A U-shaped battery case, worn round a prosthetic leg's pylon, is open underneath and needs a lid. The datum is the pylon's axis, x forwards, and the case's lower edge.

The opening reaches 41.8 ahead, about 41 to each side and 6.2 behind. Round the pylon it leaves out a bay of 20.3 mm radius that runs out to the back. Three bosses with M2 inserts end 1.8 above the lower edge, at x = 38, y = 0 and at x = 14.7, y = ±34. The case slides over a flat deck with 0.3 mm to spare, so nothing may hang below the edge. Behind x = -5 the deck curves up, with a 3 mm radius, into an upright face at x = -8.

Inside, a foam strip 7 wide presses on the holder under six cells of 26 g each. Sealant must keep rain out. The lid is removed only for repair. 100 a year.

The lid has little to carry, just the foam's pressure and 156 g of cells in a jolt, so a flat plate will do. Its 1.8 mm thickness fills the space from the bosses to the case's edge and leaves it flush over the deck. At the back, where the deck curves up, a square lower edge would clear it by only 0.15 mm, and one with a 0.5 mm bevel by 0.27. So that edge has a 1 mm bevel, which takes in the rounded corners beside the bay. The bevel starts at x = -4.9, ahead of the curve, so the full 0.3 is kept, and 0.8 mm of upright edge is left for the sealant.

The outline is the opening's, drawn in by 0.3 mm all round. That gap takes a bead of sealant and also absorbs the tolerances of lid and case. The screws are countersunk M2; their seats go 1.0 deep from below and leave 0.8 mm of plate above the cone. Their holes lead into the case between lid and bosses, so the heads are set wet in sealant too.

It is printed in PA12 powder, lying flat; for 100 a year a mould would not pay. Inside there are no ribs, because the foam wants a flat surface.

The part in CadQuery (millimetres):

```python
"""Battery lid. The case's lower edge, and with it the lid's underside, lies at z = 136.3."""

import math
from itertools import accumulate
import cadquery as cq

CLEAR = {1.6: 1.8, 2: 2.4, 2.5: 2.9, 3: 3.4, 4: 4.5, 5: 5.5, 6: 6.6}
DECK_PLAN = [(43.3, 0), (42, 6.5), (38.8, 13), (32.3, 24), (26, 32.7), (17, 38.7), (5, 41.6), (-8, 42.8), (-22, 39.2), (-32, 30.3), (-38.3, 19), (-40.2, 9), (-40.6, 0)]
DECK_Z = 136
FACE_X = -8
SLEEVE_R = 18.5
SLEEVE_BLEND = 6
GAP = 0.3
PACK_WALL, LID_T = 1.5, 1.8
BACK_BEVEL = 1  # keeps the lower back edge clear of the deck's curve
LID_SCREWS = [(38, 0), (14.7, 34), (14.7, -34)]
PACK_Z = DECK_Z + GAP


def plan(half, z=0, inset=0):
    """A closed, symmetric outline through the points of one half, drawn in by inset."""
    ring = [cq.Vector(x, y, 0) for x, y in [*half, *[(x, -y) for x, y in half[-2:0:-1]]]]
    inward = [cq.Vector(0, 0, 1).cross((p - a).normalized() + (b - p).normalized()).normalized() for a, p, b in zip([ring[-1], *ring], ring, [*ring[1:], ring[0]])]
    points = [(p + n * inset).toTuple()[:2] for p, n in zip(ring, inward)]
    steps = [math.dist(a, b) for a, b in zip(half, half[1:])]  # these set the spline's spacing
    return cq.Workplane("XY", origin=(0, 0, z)).spline(
        points, periodic=True, parameters=[0, *accumulate(steps + steps[::-1])], makeWire=True
    )


def sleeve_plan(gap, z=0):
    """The bay round the pylon, flaring at the back, and all behind it; gap widens it."""
    r, blend = SLEEVE_R + gap, SLEEVE_BLEND - gap
    x = FACE_X + SLEEVE_BLEND
    y = math.sqrt((SLEEVE_R + SLEEVE_BLEND) ** 2 - x ** 2)
    return (
        cq.Workplane("XY", origin=(0, 0, z))
        .moveTo(0, -r)
        .threePointArc((r, 0), (0, r))
        .lineTo(x, y - blend)  # the battery's opening runs straight back
        .radiusArc((x - blend, y), blend)
        .lineTo(x - blend, 60)
        .lineTo(-60, 60)
        .lineTo(-60, -60)
        .lineTo(x - blend, -60)
        .lineTo(x - blend, -y)
        .radiusArc((x, blend - y), blend)
        .close()
    )


inset = PACK_WALL + GAP
lid = plan(DECK_PLAN, PACK_Z, inset).extrude(LID_T)
lid = lid.cut(sleeve_plan(GAP + inset, PACK_Z - 1).extrude(LID_T + 2))

# clearance holes with the 90 degree seat of an ISO 10642 head
lid = (
    lid.faces("<Z")
    .workplane(origin=(0, 0, PACK_Z))
    .pushPoints(LID_SCREWS)
    .cskHole(CLEAR[2], 2 * 1.12 * 2, 90)
)

back = FACE_X + GAP + PACK_WALL + GAP
bevel = (  # the bevel, cut from 1 outside the lid
    cq.Workplane("XZ")
    .polyline([(back - 1, PACK_Z - 1), (back + BACK_BEVEL + 1, PACK_Z - 1), (back - 1, PACK_Z + BACK_BEVEL + 1)])
    .close()
    .extrude(60, both=True)
)

result = lid.cut(bevel)
```
